Design the beam that carries a pipetting head sideways between two posts. Datum: centre of its front face, x right, z up.

- Posts, in front: M4 threads at x ±254, z 0 and ±36. Covers limit length to 526 mm.
- Front: two 330 mm MGN12 rails at z ±30, M3 at x ±50, ±150. Rail stops: M3 at x ±169, z 25.5, 34.5. M8 sensor at x −154, z 0.
- Motor, behind, at x −200: 22 mm pilot, M3 on a 26 mm square. Its pulley's set screw lies 3 mm behind the datum and is tightened from above.
- Idler slider, 44 x 16 x 4 mm, 4 mm stroke, middle x 186.5, z 4.3, flush. M3 at (192.5, 3.3), (202.5, 3.3), (214, 12.8).
- Behind: circuit board, M3 at x 40, 135, 230, z ±40; camera, M3 at x ±16, z −38.
- Top edge: cable chain, M3 at x 5, 13.

Load: 60 N, 26 mm ahead. 150 yearly.

Almost everything bolts to one of two parallel faces, so a flat plate is enough: aluminium 6061-T6, milled to 524 x 96 x 10 mm and anodised. The length leaves 1 mm to each cover.

The load hangs ahead of the plate, so twist matters more than sag. The lever to mid-thickness is 31 mm. Each half carries 60 x 31/2 = 930 N mm and turns 930 x 254/(26,000 x 30,000) = 0.0003 rad. Sag is far smaller, because the plate stands 96 mm high.

The idler's slider lies in a bed 4 mm deep and 48.4 mm long, which gives it its stroke and leaves 6 mm of metal behind. The motor's screws are countersunk in the front face. A 3.4 mm hole runs down from the top edge into the motor's opening, so a hex key reaches the set screw. Rail, board and camera threads go right through, which avoids blind tapping there.

The model, in OpenSCAD:

```openscad
// Crossbeam. The origin is the centre of the back face: x right, y up (the brief's z), and z forward, so that the brief's datum lies at z = CROSS_T.

$fn = 96;
eps = 0.01;

CLEAR_3 = 3.4;
CLEAR_4 = 4.5;
SUNK_D = 6.72;
SIDES = [-1, 1];
MGN12H_PITCH = 25;
STOP_L = 8;
STOP_SCREWS = [-4.5, 4.5];
MOTOR_HOLES = 26;
PILOT_D = 22;
BELT_OFF = 5;
PULLEY_D = 12.2;
SET_Z = 8;
IDLER_D = 9.7;
IDLER_RISE = (PULLEY_D - IDLER_D) / 2;  // keeps the belt's upper run level
// a hex key reaches the pulley's set screw from the top edge
KEY_HOLE = 3.4;
SET_DEPTH = SET_Z - BELT_OFF;
SLOT_RUN = 4;
// from the idler's axis
TENSIONER_L = 44;
TENSIONER_W = 16;
TENSIONER_T = 4;
TENSIONER_AT = [-16.5, 3];
TENSIONER_SCREWS = [-32.5, -22.5];
DRAW_Y = 6.5;
CLAMP_Y = 2;
LUG_X = -44;
LUG_HOLES = 5;
SENSOR_D = 8;
CROSS_L = 524;
CROSS_H = 96;
CROSS_T = 10;
CROSS_SCREW_X = 254;
CROSS_SCREWS = [-36, 0, 36];
X_RAIL_L = 330;
X_RAILS = [-30, 30];
X_DRIVE = -200;
X_IDLER = 170;
X_SENSOR = -154;
X_RAIL_SCREWS = [for (k = [-6, -2, 2, 6], z = X_RAILS) [k * MGN12H_PITCH, z]];
X_STOPS = [for (s = SIDES) [s * (X_RAIL_L + STOP_L) / 2, X_RAILS[1]]];
BOARD_X = 135;
BOARD_HOLES = [for (x = [-95, 0, 95], y = [-40, 40]) [x, y]];
CAMERA_Z = -38;
CAMERA_SCREWS = [-16, 16];
CROSS_CHAIN_FIXED = 0;
CHAIN_SCREWS = [5, 13];

function square(pitch, x = 0, y = 0) =
    [for (i = SIDES, j = SIDES) [x + i * pitch / 2, y + j * pitch / 2]];

// Holes from z = 0 up into the metal, right through by default; a thread is drawn at its major diameter.
module drill(points, d, depth = CROSS_T + eps) {
    for (p = points)
        translate([p[0], p[1], -eps])
            cylinder(d = d, h = depth + eps);
}

// For ISO 10642 M3, sunk from height z.
module countersink(points, z) {
    sink = (SUNK_D - CLEAR_3) / 2;
    drill(points, CLEAR_3);
    for (p = points)
        translate([p[0], p[1], z - sink])
            cylinder(r1 = CLEAR_3 / 2, r2 = SUNK_D / 2 + eps, h = sink + eps);
}

// A tensioner's bed and threads; the origin is the idler's axis, and z points into the metal.
module tensioner_bed() {
    corner = 4.2;
    translate([TENSIONER_AT[0], TENSIONER_AT[1], -eps])
        linear_extrude(TENSIONER_T + eps)
            offset(r = corner)
                square([TENSIONER_L + SLOT_RUN + 0.4 - 2 * corner,
                        TENSIONER_W + 0.4 - 2 * corner], center = true);
    drill(concat([for (x = TENSIONER_SCREWS) [x, CLAMP_Y]],
                 [[LUG_X, DRAW_Y + LUG_HOLES]]), 3);
}

module beam() {
    difference() {
        translate([-CROSS_L / 2, -CROSS_H / 2, 0])
            cube([CROSS_L, CROSS_H, CROSS_T]);

        drill([for (s = SIDES, z = CROSS_SCREWS) [s * CROSS_SCREW_X, z]], CLEAR_4);
        drill(concat(X_RAIL_SCREWS,
                     [for (p = X_STOPS, k = STOP_SCREWS) [p[0], p[1] + k]]), 3);
        drill(concat([for (p = BOARD_HOLES) [BOARD_X + p[0], p[1]]],
                     [for (x = CAMERA_SCREWS) [x, CAMERA_Z]]), 3);

        translate([X_IDLER, IDLER_RISE, CROSS_T])
            rotate([0, 180, 0])
                tensioner_bed();

        // from the upper edge
        translate([0, CROSS_H / 2, 0])
            rotate([90, 0, 0]) {
                drill([for (x = CHAIN_SCREWS) [CROSS_CHAIN_FIXED + x, CROSS_T / 2]], 3, 8);
                drill([[X_DRIVE, CROSS_T - SET_DEPTH]], KEY_HOLE, CROSS_H / 2);
            }

        drill([[X_SENSOR, 0]], SENSOR_D);
        drill([[X_DRIVE, 0]], PILOT_D + 0.2);
        countersink(square(MOTOR_HOLES, X_DRIVE), CROSS_T);
    }
}

beam();
```
